This piece is the left side bar of a crawler chain's link. It pulls the track and is the rail for the rollers.

- Datum: its pin joint and the chain's centre plane. The next joint is 135 mm on.
- At the first joint it holds a 22.06 mm pin, outside the preceding link. At the second it holds a 35.06 mm bushing, 83 mm long, inside the following link. The ends lap 37 mm from the centre.
- A seal, 35.5 mm across and 3.7 mm thick, must be squeezed to 3 mm against each bushing's end.
- Drive teeth 25.4 mm wide and an idler flange 32 mm wide run between the links.
- Rollers run 41 mm above the joints. Their flanges start 54 mm from the centre and hang 12 mm lower.
- The ground shoe seats 29 mm below, on M12 bolts 52 mm out at 44.5 mm and 40 mm out at 90.5 mm. Nuts are 21 x 19 x 10 mm.
- Load: 25 kN pull, 7.5 kN from a roller.
- 6,480 a year.

A cranked bar with bosses, made 6,480 times a year, is a forging job. It is 42CrMo4, with the rail induction hardened. Shoe seat, rail, lapping face and bores are machined.

- The crank puts the pin end outside the lap and the bushing end inside it, so every link is alike.
- The bushing's seat is 17 mm long in a boss of 27 mm radius. Its two walls see about 80 MPa at 25 kN, before the press fit.
- The pin's boss has a radius of 25 mm, which leaves 4 mm under the roller flanges.
- The pin end's inner face is cut back 1.5 mm, so the laps do not rub. A 36 mm counterbore ends 44.5 mm from the centre, and the bushing stops at 41.5. That leaves the seal its 3 mm.
- The rail is 30 mm wide, 2 mm clear of the flanges. Its end is rounded, and the running face goes about 5.5 mm past the joint, so that rails overlap by 11 mm.
- Two windows with flat seats take the nuts and keep them from turning.

CAD program (CadQuery, mm):

```python
"""Left link."""

import math
import cadquery as cq

FORGE_DRAFT = 5
PUNCH_DRAFT = 7
EDGE = 0.5  # chamfer at the mouths of the two bores, where pin and bushing are pressed in
PITCH = 135
SEAT, RAIL = 29, 41  # pin centre to the shoe, and to the running face
LINK_IN, LINK_MID, LINK_OUT = 20, 37, 59  # across, from the chain's centre: the bushing's boss, the parting, the pin's boss
PIN_BOSS, BUSHING_BOSS = (25, LINK_OUT - LINK_MID, 5), (27, LINK_MID - LINK_IN, 3)  # radius, height, the rim's radius
LINK_CORNER_R, RAIL_EDGE_R, FOOT_EDGE_R, LINK_ROOT_R, LINK_BEND_R, HAUNCH_R = 5, 5, 3, 2, 14, 10
RAIL_W, RAIL_T, RAIL_LAP, RAIL_STOCK, FOOT_T, FOOT_STOCK = 30, 16, 9, 2.5, 16, 3.5  # the rail runs on past a joint by its lap
HAUNCH, HEEL, RIB_END = (9, 6, 32), (6, -17, 21), 120  # from a joint: the rail's root in the boss (y, z, and y of its hollow), the foot's (y, z, and y on the shoe), their far end
PIN_HALF = ([(-30, 11), (50, 11), (94, 5), (108, -4)], [(-30, RAIL_W / 2), (86, RAIL_W / 2), (106, -4)], [(-10, 15), (14, 15), (34, 27), (55, 27), (76, 15), (98, 15), (113, -4)])
BUSHING_HALF = ([(-30, 10), (39, 10), (91, 3), (105, -4)], [(-30, RAIL_W / 2), (85, RAIL_W / 2), (105, -4)], [(-10, 15), (31, 15), (55, 9), (88, 9), (104, -4)])
LINK_RELIEF, LINK_FACED = 1.5, 33  # the pin end's lapping face is machined so deep, and so far from its joint
WINDOW, WINDOW_Z = (28, 30, 9), 5  # wide, high, corner
NUT_SEAT, NUT_POCKET = 16, (27, 18, 4)  # under the pin's centre; wide, high, corner
PIN_D = 22
BUSHING_D = 35
COUNTERBORE_D = 36
COUNTERBORE_END = 44.5
BOLT_ROWS = 46
BOLT_WIDE = 104
BOLT_NARROW = 80
SHOE_BOLT_HOLE = 13
SHOE_BOLTS = [(BOLT_WIDE / 2, (PITCH - BOLT_ROWS) / 2), (BOLT_NARROW / 2, (PITCH + BOLT_ROWS) / 2)]


def wrap(plane, *circles):
    """The outline that runs anticlockwise round circles (x, y, r); a negative r is a hollow corner."""
    lines = []
    for (x0, y0, r0), (x1, y1, r1) in zip(circles, circles[1:] + circles[:1]):
        a = math.atan2(y1 - y0, x1 - x0) - math.acos((r0 - r1) / math.hypot(x1 - x0, y1 - y0))
        lines.append(((x0 + r0 * math.cos(a), y0 + r0 * math.sin(a)), (x1 + r1 * math.cos(a), y1 + r1 * math.sin(a))))
    sketch = plane.moveTo(*lines[0][0])
    for (_, end), (following, _) in zip(lines, lines[1:] + lines[:1]):
        sketch = sketch.lineTo(*end).tangentArcPoint(following, relative=False)
    return sketch.close()


def drafted(plane, outline, height, draft):
    """A block on an outline round circles, whose walls lean in by the draft."""
    lean = height * math.tan(math.radians(draft))
    top = wrap(plane, *outline).workplane(offset=height)
    return wrap(top, *[(x, y, r - lean) for x, y, r in outline]).loft()


def link_rib(outline, crank, edge=0):
    """Web, rail or foot of half a link: its outline stands on the parting at x = 0, and is cut down to the line of the crank."""
    points = [(x, y) for y, x in crank] + [(crank[-1][1], crank[0][0])]
    profile = cq.Sketch().polygon(points + points[:1]).vertices("not(<X or <Y)").fillet(LINK_BEND_R)
    below = cq.Workplane("XY", origin=(0, 0, -PITCH)).placeSketch(profile).extrude(2 * PITCH)
    rib = drafted(cq.Workplane("YZ"), outline, RAIL_W, FORGE_DRAFT).intersect(below)
    if edge:
        crown = rib.faces().filter(lambda face: face.normalAt().x > 0.2)
        rib = crown.edges("not |Z").fillet(edge)
    return rib


def inside_corners(part):
    """The edges where two faces meet in a sharp hollow."""
    solid = part.solids().val()
    corners = []
    for edge in solid.Edges():
        middle = edge.positionAt(0.5)
        normals = [face.normalAt(middle) for face in edge.ancestors(solid, "Face").Faces()]
        if normals[0].getAngle(normals[-1]) > math.radians(5):
            # a step out of one face and into the other stays in the metal only at a hollow
            step = (normals[0] - normals[-1]).normalized() * 0.02
            if solid.isInside(middle + step):
                corners.append(edge)
    return corners


def link_half(boss, cranks):
    """What lies on one side of the parting: a round boss on the joint, and a thin web between a rail and a foot that run out toward the next joint."""
    r, (boss_r, boss_h, rim_r), (web, rail, foot), (root_y, root_z, hollow), (heel_y, heel_z, sole_y) = LINK_CORNER_R, boss, cranks, HAUNCH, HEEL
    top, under, instep, sole = RAIL + RAIL_STOCK, RAIL - RAIL_T, FOOT_T - SEAT - r, r - SEAT - FOOT_STOCK
    half = (
        cq.Workplane("YZ")
        .circle(boss_r)
        .workplane(offset=boss_h)
        .circle(boss_r - boss_h * math.tan(math.radians(FORGE_DRAFT)))
        .loft()
        .edges(">X")
        .fillet(rim_r)
    )
    half = half.union(link_rib([(root_y, -2 * r, r), (boss_r, instep - r, r), (RIB_END, instep - r, r), (RIB_END, under + r, r), (root_y, under + r, r)], web))
    half = half.union(link_rib([(-root_y, root_z, HAUNCH_R), (root_y, root_z, HAUNCH_R), (hollow, under - HAUNCH_R, -HAUNCH_R), (RIB_END, under + r, r), (RIB_END, top - r, r),
                                (HAUNCH_R - RAIL_LAP, top - HAUNCH_R, HAUNCH_R)], rail, RAIL_EDGE_R))
    half = half.union(link_rib([(heel_y, heel_z, r), (sole_y, sole, r), (RIB_END, sole, r), (RIB_END, instep, r)], foot, FOOT_EDGE_R))
    return half.newObject(inside_corners(half)).fillet(LINK_ROOT_R)


def link_forging():
    """A right-hand link as forged, with its windows punched: the pin end lies outside the parting, the bushing end inside it."""
    pin_half = link_half(PIN_BOSS, PIN_HALF).translate((LINK_MID, 0, 0))
    bushing_half = link_half(BUSHING_BOSS, BUSHING_HALF).rotate((0, 0, 0), (0, 0, 1), 180).translate((LINK_MID, PITCH, 0))
    link = pin_half.union(bushing_half)
    wide, high, corner = WINDOW
    dy, dz = wide / 2 - corner, high / 2 - corner
    for _, y in SHOE_BOLTS:
        outline = [(y - dy, WINDOW_Z - dz, corner), (y + dy, WINDOW_Z - dz, corner), (y + dy, WINDOW_Z + dz, corner), (y - dy, WINDOW_Z + dz, corner)]
        window = drafted(cq.Workplane("YZ", origin=(LINK_MID, 0, 0)), outline, RAIL_W / 2, -PUNCH_DRAFT)
        link = link.cut(window.mirror("YZ", (LINK_MID, 0, 0), union=True))
    return link


def make_right_link():
    # shoe seat and rail
    link = link_forging().intersect(
        cq.Workplane("XY", origin=(0, 0, -SEAT)).box(4 * PITCH, 4 * PITCH, SEAT + RAIL, centered=(True, True, False))
    )
    # lapping face
    link = link.cut(cq.Workplane("XY").box(2 * LINK_RELIEF, PITCH, PITCH).translate((LINK_MID, LINK_FACED - PITCH / 2, 0)))
    link = link.cut(cq.Workplane("YZ", origin=(LINK_MID, 0, 0)).circle(COUNTERBORE_D / 2).extrude(COUNTERBORE_END - LINK_MID))
    for x, y, d in ((COUNTERBORE_END, 0, PIN_D), (LINK_IN, PITCH, BUSHING_D)):
        mouth = cq.Workplane(cq.Plane(origin=(x, y, 0), xDir=(0, 1, 0), normal=(-1, 0, 0)))
        link = link.copyWorkplane(mouth).cskHole(d, d + 2 * EDGE, 90)
    # flat seats for the nuts
    wide, high, corner = NUT_POCKET
    link = link.cut(
        cq.Workplane("YZ")
        .pushPoints([(y, high / 2 - NUT_SEAT) for _, y in SHOE_BOLTS])
        .rect(wide, high)
        .extrude(PITCH)
        .edges("|X")
        .fillet(corner)
    )
    return link.cut(
        cq.Workplane("XY", origin=(0, 0, -SEAT)).pushPoints(SHOE_BOLTS).circle(SHOE_BOLT_HOLE / 2).extrude(SEAT)
    )


result = make_right_link().mirror("YZ")
```
